- Lets a hand grip slide along the forearm of an arm support, and keeps it where it is left.
- Datum: the elbow-side end of the wrist frame, distances toward the hand.
- Two parallel 10 mm tubes, 18 mm apart, joined by a cap at the elbow end. The grip tube runs right through. The guide tube's free end moves between 18 and 68 mm.
- Cap and a collar on the grip tube stand 114 mm apart and stop the slide. At least 45 mm of travel is needed.
- The frame's flat beam lies 11 mm below both tubes' axes, with M3 clearance holes at 8, 38 and 56 mm, midway between the tubes. It lies under the guide tube and ends 2 mm short of the grip tube's axis.
- The hand loads the grip tube with 30 N across, up to 164 mm out.
- Unloaded, the slide should hold with 1 to 3 N.
- Ten a year.

Length decides how freely the grip moves under load, so I make the block 64 mm long, which still leaves 50 mm of travel between cap and collar.

The grip tube runs in a PTFE-lined bush at each end, with their middles 54 mm apart. With the grip right out, 30 N acts 105 mm beyond the front bush. That puts 88 N on this bush and 58 N on the rear one. At a friction of 0.08, and with 2 N of drag from the guide tube's bush, the slide then takes 14 N to move, which I accept.

The guide tube's end comes back to 18 mm, so it can only have a bush at the elbow end. That bush has spring webs, which give about 2 N of drag.

The block is printed solid in PETG, standing on end so that the bush seats are round. They are 12.2 mm wide for 12 mm bushes, which are glued in with both tubes in place and so line themselves up. Three brass M3 inserts lie between the tubes and take the screws from the beam.

CAD program (build123d, mm):

```python
"""Slide block. x runs from the elbow's axis toward the hand, and the brief's datum is at x = 206; y points down, to the beam."""

import math
from build123d import *

def polar(radius, angle, centre=(0, 0)):
    return (centre[0] + radius * math.cos(math.radians(angle)), centre[1] + radius * math.sin(math.radians(angle)))


def heading(a, b):
    return math.degrees(math.atan2(b[1] - a[1], b[0] - a[0]))


def cos(angle):
    return math.cos(math.radians(angle))


INSERT = {2.5: (3.5, 4), 3: (4, 4), 4: (5, 6)}
LEAD_IN = 0.4
BEVEL = 1.5
BAR = 10
WRIST_FROM, WRIST_TO, RIB_W = 206, 270, 14
WRIST_BLOCK = [(53, 3), (58, -2), (58, -12), (47, -37), (24, -37), (24, -30), (30, -18), (30, -2), (35, 3)]
BLOCK_SEAT = 50
BEAM_EDGE = -24
BLOCK_SCREWS = [(x, -17) for x in (214, 244, 262)]
TUBE_D = 10
TUBE_Y = 39
GUIDE_Z = -8
GRIP_Z = -26
SLIDE_BUSH = (10, 12, 10)
SLIDE_SEAT = SLIDE_BUSH[1] + 0.2  # the bushes are glued in with both tubes in place, which aligns them
FLIP = Rot(180, 0, 0)


def profile(corners, plane=Plane.XY):
    """A polygon on a plane; a corner's third number rounds it."""
    area = sum(a[0] * b[1] - a[1] * b[0] for a, b in zip(corners, [*corners[1:], corners[0]]))
    corners = corners if area > 0 else corners[::-1]
    turns = []
    for before, corner, after in zip([corners[-1], *corners], corners, [*corners[1:], corners[0]]):
        way_in, way_out = heading(before, corner), heading(corner, after)
        angle = (way_out - way_in + 180) % 360 - 180
        radius = corner[2] if len(corner) > 2 else 0
        back = radius * abs(math.tan(math.radians(angle / 2)))
        middle = polar(math.copysign(radius / cos(angle / 2) - radius, angle), way_in + angle / 2 + 90, corner)
        turns.append((polar(-back, way_in, corner), middle, polar(back, way_out, corner)))
    with BuildSketch() as sketch:
        with BuildLine():
            for (start, middle, end), (next_start, _, _) in zip(turns, [*turns[1:], turns[0]]):
                if math.dist(start, end) > 1e-4:
                    ThreePointArc(start, middle, end)
                if math.dist(end, next_start) > 1e-4:
                    Line(end, next_start)
        make_face()
    return plane * sketch.sketch


def facing_x(x):
    """Sketch (y, z), extrude along +x."""
    return Plane.YZ.offset(x)


def facing_y(y):
    """Sketch (x, z), extrude along -y."""
    return Plane.XZ.offset(-y)


def bore(diameter, places, plane=Plane.XY, depth=None, lead_in=0):
    """Holes square to a plane: through all, or to a depth below it (above, if negative)."""
    for place in places:
        mouth = plane.location * Pos(*place) * (FLIP if depth and depth < 0 else Pos())
        with Locations(mouth):
            if depth is None:
                Cylinder(diameter / 2, 1000, mode=Mode.SUBTRACT)
            else:
                Cylinder(diameter / 2, abs(depth), align=(Align.CENTER, Align.CENTER, Align.MAX), mode=Mode.SUBTRACT)
            if lead_in:
                Cone(diameter / 2, diameter / 2 + lead_in, lead_in, align=(Align.CENTER, Align.CENTER, Align.MAX), mode=Mode.SUBTRACT)


def block(xs, ys, zs, mode=Mode.ADD):
    with Locations((sum(xs) / 2, sum(ys) / 2, sum(zs) / 2)):
        Box(abs(xs[1] - xs[0]), abs(ys[1] - ys[0]), abs(zs[1] - zs[0]), mode=mode)


def top_edges(part, axis=Axis.Z, end=-1):
    return part.faces().filter_by(axis).sort_by(axis)[end].edges()


def slab(sketch, length, bevel=BEVEL, axis=Axis.Z, ends=(-1,)):
    """An extrusion with bevelled end faces: the far one (-1), the near one (0), or both."""
    with BuildPart() as part:
        extrude(sketch, length, dir=axis.direction)
        for end in ends:
            chamfer(top_edges(part, axis, end), bevel)
    return part.part


def block_section():
    """The wrist's underside, less a rebate for the frame's beam."""
    with BuildSketch() as sketch:
        add(profile(WRIST_BLOCK))
        with Locations((BLOCK_SEAT, BEAM_EDGE - 0.2)):
            Rectangle(BAR, 4 * BAR, align=Align.MIN, mode=Mode.SUBTRACT)
    return sketch.sketch


half = (WRIST_TO - WRIST_FROM) / 2
with BuildPart() as part:
    for x in (WRIST_FROM, WRIST_FROM + half):  # the bevels of both lengths meet in a seam
        add(slab(facing_x(x) * block_section(), half, 0.8, Axis.X, (0, -1)))
    block((WRIST_FROM + RIB_W, WRIST_TO - RIB_W), (TUBE_Y - 12, TUBE_Y + 6), (GUIDE_Z - 3, 5), Mode.SUBTRACT)
    bore(TUBE_D + 0.8, [(TUBE_Y, GUIDE_Z), (TUBE_Y, GRIP_Z)], Plane.YZ)
    bore(SLIDE_SEAT, [(TUBE_Y, GUIDE_Z), (TUBE_Y, GRIP_Z)], facing_x(WRIST_FROM), -SLIDE_BUSH[2], LEAD_IN)
    bore(SLIDE_SEAT, [(TUBE_Y, GRIP_Z)], facing_x(WRIST_TO), SLIDE_BUSH[2], LEAD_IN)
    bore(INSERT[3][0], BLOCK_SCREWS, facing_y(BLOCK_SEAT), -6)

result = part.part
```
